We need the rail that closes the front of a press base, used at both the lower and upper level. It joins two 50 mm square corner posts, 840 mm apart, and lies flush with them front and back.

Measure from the middle of its length. A deck or shelf lies on top, held by M6 screws on the centreline: at -380 and 0 mm for both, and also at 380 mm for the deck. A skirt panel lies on the front, held by M5 screws at -380 and 380 mm. Both must lie flat.

At the upper level two bars meet the rear face, at -17 and 149 mm. Each press stroke pushes down with 2.0 kN at the first and up with 1.5 kN at the second, a million times. The room is hot and damp. We need 160 a year.

The rail has to match 50 mm posts and take welds at both ends, so I use 50 x 50 x 4 mm S235 tube, sawn square to 840 mm.

Treated as simply supported, it gets 557 N at the left end. That gives 557 x 0.403 = 224 N m at the first bar, or 23 MPa on a section modulus of 9,800 mm³. That is low enough for a million strokes with welds nearby.

A 4 mm wall is thin for M6 threads, so the screws go into blind rivet nuts. Their holes are 9 mm for M6 on top and 7 mm for M5 in front, each countersunk 1 mm wider so that the nut heads sit flush and the sheets lie flat. The holes are drilled after welding, so weld shrinkage doesn't shift them. All three top holes are in every rail, so one piece serves both levels. At the lower level the one at 380 mm stays empty and would let water into the tube, so I shut it with a push-in rubber plug for a 9 mm hole in a 4 mm wall. The plug's head covers the 10 mm countersink, and it may stand proud, as the shelf doesn't reach that far. Against the damp, the frame is powder coated after drilling, before the nuts and the plug go in.

The part in CadQuery (millimetres):

```python
"""Front rail. It runs along Z with its middle at the origin; its top faces -X and its front -Y. At the lower level a rubber plug shuts the top hole at 380."""

import cadquery as cq

RIVET_NUT = {4: 6, 5: 7, 6: 9, 8: 11}
BASE_L = 940
TUBE, TUBE_WALL = 50, 4
RAIL_SCREW_X = (-380, 0, 380)


def nut_seat(points, size):
    """The hole for a flush rivet nut in a frame tube."""
    return points.cskHole(RIVET_NUT[size], RIVET_NUT[size] + 1, 90, depth=TUBE_WALL + 1)


HALF = TUBE / 2
RAIL_HALF = BASE_L / 2 - TUBE

r = 1.5 * TUBE_WALL
bore = TUBE - 2 * TUBE_WALL
inside = cq.Workplane("XY").box(bore, bore, 2 * RAIL_HALF).edges("|Z").fillet(r - TUBE_WALL)
tube = cq.Workplane("XY").box(TUBE, TUBE, 2 * RAIL_HALF).edges("|Z").fillet(r).cut(inside)

top = tube.copyWorkplane(cq.Workplane("ZY", origin=(-HALF, 0, 0)))
tube = nut_seat(top.pushPoints([(x, 0) for x in RAIL_SCREW_X]), 6)

front = tube.copyWorkplane(cq.Workplane("XZ", origin=(0, -HALF, 0)))
tube = nut_seat(front.pushPoints([(0, x) for x in RAIL_SCREW_X[::2]]), 5)

result = tube
```
